A telegraph relay's lever beats between two vertical adjusting screws, and this part holds both.

Datum: centre of the round foot's top face, +y towards the lever.
- The foot is 25.5 mm in diameter. Two M3 screws come up through it at y = -3 and +7 mm.
- Insulating flanges, 8.5 mm wide, lie on the foot at x = ±8.2 mm.
- Both adjusting screws are M5 × 0.8, on one axis at y = +24 mm, and must lock at any setting.
- Heights 50 to 60.5 mm on that axis stay clear for the lever, whose tip reaches y = +22 mm.
- The screws' 20.3 mm knobs need the space below 32.5 mm and above 75 mm.
- Load: 14 N down on the lower screw.
- The part carries 0.5 A at 12 V.
- 200 a year, without castings.

Both threads must share one axis, so a single piece of brass carries them, milled from flat bar. It is 6 mm thick, which passes between the insulating flanges with 0.9 mm on each side.

Two arms, each 8 mm deep, leave a 16 mm jaw for the lever. They swell to 8.6 mm bosses round the M5 threads, for 1.8 mm of wall. The upright's front face is 12.5 mm behind the screw axis, so the lower knob turns with 2.3 mm to spare.

A 0.7 mm slit splits each arm back to the upright, and an M2.5 screw across it draws the thread tight at any setting. The slits are straight and open at the front, so one 50 mm saw reaches both. At the slit's root, 14 N makes about 3 MPa. Two M3 holes, 7 mm deep, take the screws from the foot.

The part in FreeCAD (millimetres):

```python
"""Bracket. The foot's centre, the brief's datum, is at y = -60 here: take 60 from the brief's y. Heights are the same."""

import math

import FreeCAD as App
import Part
from FreeCAD import Vector

M2_5 = (2.5, 0.45)
M3 = (3, 0.5)
M5 = (5, 0.8)
M2_5_CLEAR = 2.7
FOOT_Y = -60
CONTACT_Y = -36
FOOT_D = 25.5
BRACKET_T, BRACKET_H, BACK_Y, THROAT_Y, CROWN_R, ARMPIT_R = 6, 70.4, -61.3, -48.5, 19.5, 7
TOE_H, FLARE_H, FLARE_R = 2.6, 21, 20
ARM_H, JAW, BOSS_D = 8, 16, 8.6
BOSS_FILLET = 1.6  # the ball mill's radius behind each boss
ARMS = [BRACKET_H - ARM_H / 2, BRACKET_H - 1.5 * ARM_H - JAW]
SLIT_W, SLIT_Y, SAW_D, CLAMP_Y = 0.7, -49.5, 50, -43
SOLE_SCREWS = [-3, 7]
SOLE_DEPTH = 7


def drilled(d, depth, at):
    """The room of a blind hole with the drill's point."""
    point = Part.makeCone(d / 2, 0, 0.3 * d, at + Vector(0, 0, depth))
    return Part.makeCylinder(d / 2, depth, at).fuse(point)


def line(start, end):
    """A straight edge."""
    return Part.LineSegment(start, end).toShape()


def arc(start, end, radius):
    """The short arc in y and z, bulging to the left of the way from start to end, or to the right if radius < 0."""
    chord = end - start
    sag = abs(radius) - math.sqrt(radius**2 - (chord.Length / 2) ** 2)
    left = Vector(0, -chord.z, chord.y).normalize()
    middle = (start + end) * 0.5 + left * math.copysign(sag, radius)
    return Part.Arc(start, middle, end).toShape()


def bracket_side(arm_end):
    """The bracket's outline in y and z, with its arms ending at arm_end and its toe not yet rounded."""
    toe, under = FOOT_Y - FOOT_D / 2 - 0.2, ARMS[1] - ARM_H / 2
    jaw_y, jaw_z = THROAT_Y + JAW / 2, ARMS[1] + ARM_H / 2
    sole = Part.makePolygon([
        Vector(0, toe, TOE_H),
        Vector(0, toe, 0),
        Vector(0, THROAT_Y, 0),
        Vector(0, THROAT_Y, under - ARMPIT_R),
    ])
    armpit = arc(Vector(0, THROAT_Y, under - ARMPIT_R), Vector(0, THROAT_Y + ARMPIT_R, under), ARMPIT_R)
    lower_arm = Part.makePolygon([
        Vector(0, THROAT_Y + ARMPIT_R, under),
        Vector(0, arm_end, under),
        Vector(0, arm_end, jaw_z),
        Vector(0, jaw_y, jaw_z),
    ])
    jaw = Part.Arc(
        Vector(0, jaw_y, jaw_z),
        Vector(0, THROAT_Y, jaw_z + JAW / 2),
        Vector(0, jaw_y, jaw_z + JAW),
    ).toShape()
    upper_arm = Part.makePolygon([
        Vector(0, jaw_y, jaw_z + JAW),
        Vector(0, arm_end, jaw_z + JAW),
        Vector(0, arm_end, BRACKET_H),
        Vector(0, BACK_Y + CROWN_R, BRACKET_H),
    ])
    crown = arc(Vector(0, BACK_Y + CROWN_R, BRACKET_H), Vector(0, BACK_Y, BRACKET_H - CROWN_R), -CROWN_R)
    back = line(Vector(0, BACK_Y, BRACKET_H - CROWN_R), Vector(0, BACK_Y, FLARE_H))
    flare = arc(Vector(0, BACK_Y, FLARE_H), Vector(0, toe, TOE_H), FLARE_R)
    edges = sole.Edges + [armpit] + lower_arm.Edges + [jaw] + upper_arm.Edges + [crown, back, flare]
    return Part.Face(Part.Wire(edges))


# The plan: the foot's round heel, the web and the round boss
side = BRACKET_T / 2
heel_y = FOOT_Y - math.sqrt((FOOT_D / 2) ** 2 - side**2)
neck_y = CONTACT_Y - math.sqrt((BOSS_D / 2) ** 2 - side**2)
plan = Part.Wire([
    Part.Arc(Vector(side, heel_y, 0), Vector(0, FOOT_Y - FOOT_D / 2, 0), Vector(-side, heel_y, 0)).toShape(),
    line(Vector(-side, heel_y, 0), Vector(-side, neck_y, 0)),
    Part.Arc(Vector(-side, neck_y, 0), Vector(0, CONTACT_Y + BOSS_D / 2, 0), Vector(side, neck_y, 0)).toShape(),
    line(Vector(side, neck_y, 0), Vector(side, heel_y, 0)),
])
bracket = Part.Face(plan).extrude(Vector(0, 0, BRACKET_H))

necks = [e for e in bracket.Edges if CLAMP_Y < e.CenterOfMass.y < CONTACT_Y - 1]
bracket = bracket.makeFillet(BOSS_FILLET, necks)

outline = bracket_side(CONTACT_Y + BOSS_D).translated(Vector(-BOSS_D, 0, 0))
bracket = bracket.common(outline.extrude(Vector(2 * BOSS_D, 0, 0)))

# The bore's seam is turned to +y, where the slit takes it away
bore = Part.makeCylinder(M5[0] / 2, BRACKET_H, Vector(0, CONTACT_Y, 0))
bracket = bracket.cut(bore.rotated(Vector(0, CONTACT_Y, 0), Vector(0, 0, 1), 90))

slit_x, slit_top = -SLIT_W / 2, BRACKET_H + SAW_D / 2
slit_sides = Part.makePolygon([
    Vector(slit_x, SLIT_Y, ARMS[1]),
    Vector(slit_x, SLIT_Y, slit_top),
    Vector(slit_x, SLIT_Y + SAW_D, slit_top),
    Vector(slit_x, SLIT_Y + SAW_D, ARMS[1]),
])
slit_end = Part.Arc(
    Vector(slit_x, SLIT_Y + SAW_D, ARMS[1]),
    Vector(slit_x, SLIT_Y + SAW_D / 2, ARMS[1] - SAW_D / 2),
    Vector(slit_x, SLIT_Y, ARMS[1]),
).toShape()
slit = Part.Face(Part.Wire(slit_sides.Edges + [slit_end])).extrude(Vector(SLIT_W, 0, 0))
bracket = bracket.cut(slit)

for z in ARMS:
    start = Vector(-BRACKET_T, CLAMP_Y, z)
    bracket = bracket.cut(Part.makeCylinder(M2_5[0] / 2, 2 * BRACKET_T, start, Vector(1, 0, 0)))
    bracket = bracket.cut(Part.makeCylinder(M2_5_CLEAR / 2, BRACKET_T, start, Vector(1, 0, 0)))

for y in SOLE_SCREWS:
    bracket = bracket.cut(drilled(M3[0], SOLE_DEPTH, Vector(0, FOOT_Y + y, 0)))

result = bracket
Part.show(result)
```
